A vacuum pump keeps its bearing oil in a small cartridge at the bottom, changed about every two years. This part closes that chamber, and a technician must be able to remove it from below with a hex key.

It fits against a flat round boss, 56 mm across, with a 34 mm hole in the middle and three M3 threads, 7.5 mm deep, on a 47 mm circle. From the cartridge a pull knob, 14 mm across, stands 4 mm out of the boss face. Inside there is vacuum and oil; outside is air at 1 bar, so the seal must hold for years. We stock 1.5 mm rubber cord rings of 36 mm bore.

The pump's bottom plate has a 57 mm hole round this part, and its lower face lies 7 mm below the boss. Nothing may stick out past that. Make 1,500 a year.

The air presses on this cover with about 127 N over the sealed area, so strength is easy; height is what is short. I make it a 56 mm disc, 6 mm thick, turned from 6061. It ends 1 mm inside the bottom plate's lower face and passes through the plate's hole.

A groove from 36 to 40.2 mm, 1.15 mm deep, holds the rubber ring. When the faces meet, the 1.5 mm cord is squeezed 23%, however hard the screws are tightened.

The knob needs room, so the middle has a pocket 15 mm wide and 4.25 deep. That leaves a 1.75 mm floor, ample at 1 bar over so small a span.

Three M3 cap screws sit in counterbores 3.5 mm deep, so their 3 mm heads stay below the surface. Under each head 2.5 mm of metal remains. The holes lie outside the seal, so no screw thread leads into the vacuum.

The part in FreeCAD (millimetres):

```python
"""Oil cover."""

import math

import FreeCAD as App
import Part
from FreeCAD import Vector

BREAK = 0.3
LEAD_IN = 0.7
CORD_ROOM = 1.15
SEAL_W = 2.1
M3_CLEAR = 3.4
M3_HEAD_ROOM = 6
BOSS_D = 56
PULL_D = 14
PULL_H = 4
PULL_ROOM = 0.25
COVER_T, COVER_SEAL, COVER_CIRCLE, COVER_SINK = 6, 36, 47, 3.5


def polar(radius, angle, z=0):
    return Vector(radius * math.cos(math.radians(angle)), radius * math.sin(math.radians(angle)), z)


COVER_HOLES = [polar(COVER_CIRCLE / 2, 120 * k, -COVER_T) for k in range(3)]


def rim(shape, z):
    return [e for e in shape.Edges if abs(e.CenterOfMass.z - z) < 0.01]


cover = Part.makeCylinder(BOSS_D / 2, COVER_T, Vector(0, 0, -COVER_T))
cover = cover.makeChamfer(LEAD_IN, rim(cover, -COVER_T))
cover = cover.makeChamfer(BREAK, rim(cover, 0))

groove = Part.makeCylinder(COVER_SEAL / 2 + SEAL_W, CORD_ROOM, Vector(0, 0, -CORD_ROOM))
groove = groove.cut(Part.makeCylinder(COVER_SEAL / 2, CORD_ROOM, Vector(0, 0, -CORD_ROOM)))
cover = cover.cut(groove)

pull_depth = PULL_H + PULL_ROOM
cover = cover.cut(Part.makeCylinder(PULL_D / 2 + 2 * PULL_ROOM, pull_depth, Vector(0, 0, -pull_depth)))

for hole in COVER_HOLES:
    cover = cover.cut(Part.makeCylinder(M3_HEAD_ROOM / 2, COVER_SINK, hole))
    cover = cover.cut(Part.makeCylinder(M3_CLEAR / 2, COVER_T, hole))

result = cover
Part.show(result)
```
